- Cross pin on which a pair of load rollers rocks, 3° each way, in the tip of a pallet truck's fork.
- Sizes run outward from the fork's middle, the same on both sides.
- The fork's walls hold the ends: 16 mm bores, from 52.15 to 58.5.
- The rocking unit turns on two 16 mm dry bushes, from 39.5 to 51.5.
- A sliding cover passes outside the walls, its inner face at 60.2. It rises with the fork, and at the top leaves the bores free.
- The rollers leave a gap 26 wide below the pin, through which its middle can be reached.
- It must come out sideways in a depot, without cutting or pressing.
- Carries 3.3 kN, half at each wall. Dusty floors, no regular greasing.
- Yearly need: 600.

With a cover sliding 1.7 mm outside the walls, there is no room for a head or an end clip. The pin is therefore plain, 117 mm long and flush with the walls, and is held from inside. Two grooves take standard clips just inboard of the bushes, with 0.8 mm of play, where pliers can reach between the rollers.

The diameter is 15.97 mm, so it slides through walls and bushes. I turn it between centres from 42CrMo4, then harden and grind it, because dry bushes need a hard, smooth surface in dust.

Each wall pushes with 1,664 N about 9.8 mm outside the middle of a bush. The bending this causes is the same all the way between the bushes, grooves included. At the 12 mm groove floor it gives 16,300/170 = 96 MPa, well within this steel. The ends are chamfered 0.8 mm for entry.

The part in build123d (millimetres):

```python
"""Tandem pivot."""

from build123d import *

T10 = 9.53
RUN = 0.03
CLIP_PLAY = 0.8
CLIP = {9: (18.5, 1.1), 12: (23, 1.3)}  # DIN 6799, by groove: outside, thickness
BASE_W = 117
PIVOT_D = 16
TANDEM_X = 41
PIVOT_BUSH = (18, 12, 24, 1)  # outside, length, flange, its thickness


def outline(points, r=0, plane=Plane.XY):
    area = sum(p[0] * q[1] - p[1] * q[0] for p, q in zip(points, points[1:] + points[:1]))
    with BuildSketch(plane) as shape:
        Polygon(*(points if area > 0 else points[::-1]), align=None)
        if r:
            fillet(shape.vertices(), r)
    return shape.sketch


def chamfered(profile):
    """Corners (r, z) of a turned section; a third number is a chamfer there."""
    points = []
    for before, p, after in zip(profile[-1:] + profile, profile, profile[1:] + profile[:1]):
        corner = Vector(p[:2])
        cuts = [corner + (Vector(q[:2]) - corner).normalized() * p[2] for q in (before, after)] if len(p) > 2 else [corner]
        points += [(round(c.X, 4), round(c.Y, 4)) for c in cuts]
    return points


def turned(profile):
    revolve(outline(chamfered(profile), plane=Plane.XZ), Axis.Z)


def clip_groove(d, groove, z):
    width = CLIP[groove][1] + 0.05
    return [(d / 2, z), (groove / 2, z), (groove / 2, z + width), (d / 2, z + width)]


def symmetric(half):
    """A turned section from its upper half, which runs outward from the middle."""
    return [(p[0], -p[1], *p[2:]) for p in reversed(half)] + half


PIVOT_CLIP_X = TANDEM_X + T10 + PIVOT_BUSH[3] - PIVOT_BUSH[1] - CLIP_PLAY - CLIP[12][1]


def tandem_pivot(stock=0):
    d = PIVOT_D - RUN + 2 * stock
    return symmetric([*clip_groove(d, 12, PIVOT_CLIP_X), (d / 2, BASE_W / 2, 0.8 + stock), (0, BASE_W / 2)])


with BuildPart() as pin:
    turned(tandem_pivot())

result = pin.part
```
